Design the moving column that carries an evaporator's tilting head. Datum: where the tilt axis meets the front face; x right, y back, z up.

- Head flange: a 53 mm tube with a side boss reaching 30 from the axis, two 14.4 mm bosses at x ±37, z 38, and four M4 screws at x ±18, z ±46.
- Lift carriage: bears inside the rear wall at y 97; four M4 screws at x ±26, z -166 and -102.
- Tilt latch and its spring: bear on the right inner wall at x 80. An M5 clamp screw enters from the right at y 28, z 0.
- Top cap at z 99: four M4 screws at x ±62, y 6 and 94.
- A fixed guard inside: x ±74.5, from y 13 back. Raised, its top is at z -183 and must stay covered. Lowered, the deck is at z -286; a hand must fit below.

Design load: 82 N, 100 ahead of the face. Latch and plug need rear access, closed by a 122 mm round cover centred at x 0, z 14; its three M3 screws stand 55 from its centre, one of them straight above. 3,000 a year.

Every wall here runs straight up, and 3,000 a year pays for an extrusion die. The column is a closed 6063-T6 profile with 3 mm walls, sawn to 285 mm. It ends at z -186, which overlaps the raised guard by 3 mm and leaves 100 mm above the deck when lowered.

The flange's M4 threads need more than 3 mm, so the middle of the front is thickened to 6 mm. Four 8 mm round ports in the profile take the cap's threads. Pad and ports run full length, since an extrusion can't stop them. A rail on the right side carries the clamp screw's hole.

The rear screws stand 64 mm apart in height: 82 N x 200 / 64 = 256 N on the lower pair. A 63 mm front hole passes tube and boss, and a 100 mm rear opening gives access to latch and plug. Cut ends and the opening are chamfered 0.4 mm for the hand.

The model, in CadQuery:

```python
"""Column. Its axes run as in the brief, but the brief's datum lies at (0, 100, 394) here."""

from math import cos, radians, sin
import cadquery as cq

EDGE_BREAK = 0.4


def polar(r, angle):
    return r * cos(radians(angle)), r * sin(radians(angle))


def corners(x, y):
    return [(-x, -y), (x, -y), (x, y), (-x, y)]


LIFT_DOWN = 65
SOCKET_TOP = 83
BUSH_RIM = 1
CARRIAGE_Z = SOCKET_TOP + BUSH_RIM + LIFT_DOWN
LEG_X = 26
CARRIAGE_SCREWS = [(x, z + 111) for x, z in corners(LEG_X, 32)]
COLUMN_X, COLUMN_FRONT, COLUMN_BACK, COLUMN_LOW, COLUMN_TOP, COLUMN_WALL = 83, 100, 200, 208, 493, 3  # it stops 100 above the deck, which spares a hand
RAIL_X = 91
RAIL_Y = 128
COLUMN_PLAN = [(-70, COLUMN_FRONT, 4), (70, COLUMN_FRONT, 4), (COLUMN_X, 112, 4), (COLUMN_X, RAIL_Y - 8, 0.5), (RAIL_X, RAIL_Y - 8, 4), (RAIL_X, RAIL_Y + 8, 4),
               (COLUMN_X, RAIL_Y + 8, 0.5), (COLUMN_X, COLUMN_BACK, 8), (-COLUMN_X, COLUMN_BACK, 8), (-COLUMN_X, 112, 4)]
CAP_SCREWS = [(x, y + (COLUMN_FRONT + COLUMN_BACK) / 2) for x, y in corners(62, 44)]
TUBE_HOLE, POST_HOLE, WING_HOLE = 63, 16.5, 7
HATCH_D, HATCH_UP, HATCH_SCREWS = 100, 14, [polar(55, a) for a in (90, 210, 330)]  # rear opening behind latch and plug, and its cover's screws
PIVOT_Z = 394
FLANGE_SCREWS = corners(18, 46)
POSTS = [(-37, 38), (37, 38)]


def outline(points):
    """A sketch through (x, y, R), where R rounds that corner."""
    sketch = cq.Sketch().polygon([p[:2] for p in points + points[:1]])
    for x, y, r in points:
        sketch = sketch.vertices(cq.selectors.NearestToPointSelector((x, y, 0))).fillet(r).reset()
    return sketch


TAP_DRILL, TAP_RUNOUT = 3.3, 2.5


def tapped(d, depth, at, z):
    """Blind threads down from each place, with the tap drill's run-out."""
    core = TAP_DRILL / 2
    thread = (
        cq.Workplane("XZ")
        .polyline([(0, 0), (d / 2, 0), (d / 2, -depth), (core, -depth), (core, -depth - TAP_RUNOUT), (0, -depth - TAP_RUNOUT - 0.6 * core)])
        .close()
        .revolve(360, (0, 0, 0), (0, 1, 0))
        .val()
    )
    return cq.Workplane("XY", origin=(0, 0, z)).pushPoints(at).eachpoint(lambda loc: thread.moved(loc))


HEIGHT = COLUMN_TOP - COLUMN_LOW
base = cq.Plane(origin=(0, 0, COLUMN_LOW))

tube = outline(COLUMN_PLAN).wires().offset(-COLUMN_WALL, mode="s").reset()
column = cq.Workplane(base).placeSketch(tube).extrude(HEIGHT)

# carries the tilt flange
rib = (
    cq.Workplane(base)
    .polyline([(50, COLUMN_FRONT + 2), (46, COLUMN_FRONT + 6), (-46, COLUMN_FRONT + 6), (-50, COLUMN_FRONT + 2)])
    .close()
    .extrude(HEIGHT)
    .edges("|Z")
    .edges(">Y")
    .fillet(1)
)
cap_posts = cq.Workplane(base).pushPoints(CAP_SCREWS).circle(8 / 2).extrude(HEIGHT)
column = column.union(rib).union(cap_posts)
column = column.faces("|Z").edges().chamfer(EDGE_BREAK)

front_holes = (
    cq.Workplane("XZ", origin=(0, COLUMN_FRONT, PIVOT_Z))
    .circle(TUBE_HOLE / 2)
    .pushPoints(POSTS)
    .circle(POST_HOLE / 2)
    .pushPoints(FLANGE_SCREWS)
    .circle(4 / 2)
    .extrude(-6)
)
carriage_holes = (
    cq.Workplane("XZ", origin=(0, COLUMN_BACK, CARRIAGE_Z))
    .pushPoints(CARRIAGE_SCREWS)
    .circle(5 / 2)
    .extrude(COLUMN_WALL)
)
wing_hole = cq.Workplane("YZ", origin=(RAIL_X, RAIL_Y, PIVOT_Z)).circle(WING_HOLE / 2).extrude(-COLUMN_WALL)
hatch = (
    cq.Workplane("XY", origin=(0, COLUMN_BACK, PIVOT_Z + HATCH_UP))
    .polyline([(0, 0), (HATCH_D / 2 + EDGE_BREAK, 0), (HATCH_D / 2, -EDGE_BREAK), (HATCH_D / 2, -COLUMN_WALL), (0, -COLUMN_WALL)])
    .close()
    .revolve(360, (0, 0, 0), (0, 1, 0))
)
hatch_holes = (
    cq.Workplane("XZ", origin=(0, COLUMN_BACK, PIVOT_Z + HATCH_UP))
    .pushPoints(HATCH_SCREWS)
    .circle(3 / 2)
    .extrude(COLUMN_WALL)
)

result = (
    column.cut(front_holes)
    .cut(carriage_holes)
    .cut(wing_hole)
    .cut(hatch)
    .cut(hatch_holes)
    .cut(tapped(4, 11, CAP_SCREWS, COLUMN_TOP))
)
```
